On a tape sealing head, this slide carries the heater block and shifts the seam by 6 across the tape. In millimetres: heights above the tape with the head raised, depths behind the seam, widths from the middle.
- Heater block, 200 °C at most: 44 wide, heights 10 to 31, back at depth 13.8. A ceramic dowel of 4 at height 20 carries it. Two M3 screws at ±6, height 25.5, clamp it with 1.1 kN each over ceramic spacers, 6 across, that keep a gap of 4. Under each screw's head lie a disc spring and, against the slide, a ceramic washer, both 7 across; the washer is 3 thick.
- The seam pushes up with 87 N.
- The slide moves on two hardened pins of 6 at ±13, driven by an M4 × 0.5 screw between them, all at height 14.5.
- It takes along an anvil by two upright pins of 3 at ±19, depth 21.3. The head drops 4.7 past them.
- A PEEK roof, M3 at ±14, lies on top and may not touch the block.
- Width available: 50.
- 240 a year.

The slide has to hold a hot block firmly yet touch it only through ceramic. It is a plain 6061-T6 plate, 44 × 22.5 × 7, milled with the seats of pins and dowel reamed in one set-up, so that they stay parallel. The anodic coat takes the wear of the anvil's pins.

Its front face is 17.8 behind the seam, so the sealing force pries at the joint with 87 × 17.8 = 1,550 N mm. The two clamped spacers bear this. The screws' seats are 8 across and 4.5 deep, which leaves 2.5 of metal. Each spacer presses on about 19 mm² of it: 1,100 / 19 = 58 MPa.

The guide pins are pressed through the full 7. The anvil's pins run in upright holes of 3.1, with nearly 2 of wall on either side. The top edge stands at 31.5, half a millimetre over the block, so the roof rests on the slide alone.

The model, in CadQuery:

```python
"""Seam slide. The heater block rocks on the dowel in its middle until the shoe lies flat on its anvil; then the two screws are tightened."""

import cadquery as cq

CLEAR = {3: 3.4, 4: 4.5, 5: 5.5, 6: 6.6}  # ISO 273 clearance holes
PIN_GRIP = 0.02  # comes off a hole that holds a dowel
SHOE_L = 44
SEAM_W = 0.4
SHOE_T = 3
HEAT_BLOCK_T = 11
HEAT_GAP = 4
SLIDE_T = 7
HEAT_BLOCK_Y = SHOE_T - SEAM_W / 2
HEAT_BLOCK_BACK = HEAT_BLOCK_Y + HEAT_BLOCK_T
SLIDE_Y = HEAT_BLOCK_BACK + HEAT_GAP
SLIDE_MID, CARRIER_Y = SLIDE_Y + SLIDE_T / 2, SLIDE_Y + SLIDE_T
SEAM_PIN = (6, 22)
SLIDE_Z = (9, 31.5)
CARRIER_Z = (8, 21)
HEAT_DOWEL = (4, 14)
HEAT_DOWEL_Z = 20
STACK_SCREW_Z = 25.5
STACK_SINK = (8, 4.5)
CARRIER_MID = sum(CARRIER_Z) / 2
STACK_HOLES = 12
PIN_HOLES = 26
LEAD_ARM_HOLES = 28
ANVIL_PINS = 38
ANVIL_PIN_WAY = 3.1


def about(size, middle=0):
    return middle - size / 2, middle + size / 2


back = cq.Workplane("ZX", origin=(0, CARRIER_Y, 0))  # its points are (z, x)
top = cq.Workplane("XY", origin=(0, SLIDE_MID, SLIDE_Z[1]))

# Plain holes; a tapped hole is drawn at its thread's diameter.
result = (
    cq.Workplane("XY", origin=(0, SLIDE_Y, SLIDE_Z[0]))
    .box(SHOE_L, SLIDE_T, SLIDE_Z[1] - SLIDE_Z[0], centered=(True, False, False))
    .copyWorkplane(back)
    .pushPoints([(STACK_SCREW_Z, x) for x in about(STACK_HOLES)])
    .cboreHole(CLEAR[3], *STACK_SINK)
    .pushPoints([(HEAT_DOWEL_Z, 0)])
    .hole(HEAT_DOWEL[0] - PIN_GRIP)
    .copyWorkplane(top)
    .pushPoints([(x, 0) for x in about(ANVIL_PINS)])
    .hole(ANVIL_PIN_WAY)
    .pushPoints([(x, 0) for x in about(LEAD_ARM_HOLES)])
    .hole(3, 10)
    .copyWorkplane(back)
    .pushPoints([(CARRIER_MID, x) for x in about(PIN_HOLES)])
    .hole(SEAM_PIN[0] - PIN_GRIP)
    .pushPoints([(CARRIER_MID, 0)])
    .hole(4)  # M4 x 0.5
)
```
